A chiller's condenser gives up to 1,850 W to room air at up to 35 °C, and two identical blocks, one on top of the other, share that heat and a filtered flow of about 400 m³/h. Each block sits between end plates 170 mm apart and takes 15 copper tubes in three rows 27.7 mm apart: five at 8, 40, 72, 104 and 136 mm above its lower edge in the outer rows, and five 16 mm higher in the middle row, with the next block's pattern starting 160 mm up. The tubes are laced at 9.52 mm and expanded to 9.9 mm, the bulkhead in front and the fan's shroud behind stand 117 mm apart, of which at least 25 mm stays open for the air to spread to the fan, and 3,000 blocks are needed a year.

Each stack must pass 925 W into air, which takes area more than strength. I use 85 pressed aluminium plates, 83 × 160 mm and 0.15 mm thick. Less the holes, each has 0.0121 m² a side, so the stack offers 85 × 2 × 0.0121 = 2.06 m². With a typical 35 W/m²K at the surface, the fins need to be 925 / (2.06 × 35) = 13 K warmer than the air.

- Collars drawn round the holes touch the next plate and set the 2 mm pitch, so no spacers are needed. They also give the tube a sleeve to press on instead of a 0.15 mm edge.
- The holes are 9.85 mm: loose on the tube for lacing, tight once it grows to 9.9 mm.
- The 83 mm depth gives each tube row an equal 27.7 mm of fin.
- The 160 mm height is five tube pitches, so identical stacks continue the pattern.
- The stack is 168.15 mm long and fits between the end plates.

The part in CadQuery (millimetres):

```python
"""Fin block. The origin is the middle of the first plate's outer face: X runs with the air, Y up and Z along the tubes, so the block's lower edge is at Y = -80."""

from math import radians, sin
import cadquery as cq

AIR_Z = 211
TUBE_HOLE = 9.85
TUBE_PITCH, TUBES, ROWS = 32, 10, 3
FIN_T, FIN_PITCH, FINS, FIN_W, FIN_H = 0.15, 2, 85, 83, TUBES * TUBE_PITCH / 2
COIL_Y = 80


def coil(row, k, x=0):
    """The axis of tube k, counted from below, in a row of the staggered condenser."""
    return cq.Vector(x, COIL_Y + (row - 1) * TUBE_PITCH * sin(radians(60)), AIR_Z + (k + row % 2 / 2 - TUBES / 2 + 0.25) * TUBE_PITCH)


COIL_HOLES = [coil(row, k) for row in range(ROWS) for k in range(TUBES)]
FIN_HOLES = [(p.y - COIL_Y, p.z - AIR_Z - FIN_H / 2) for p in COIL_HOLES if p.z > AIR_Z]

result = (
    cq.Workplane("XY")
    .pushPoints([(0, 0, k * FIN_PITCH) for k in range(FINS)])
    .box(FIN_W, FIN_H, FIN_T, centered=(True, True, False))
    .pushPoints(FIN_HOLES)
    .circle(TUBE_HOLE / 2 + FIN_T)
    .extrude((FINS - 1) * FIN_PITCH + FIN_T)  # collars
    .pushPoints(FIN_HOLES)
    .circle(TUBE_HOLE / 2)
    .cutThruAll()
)
```
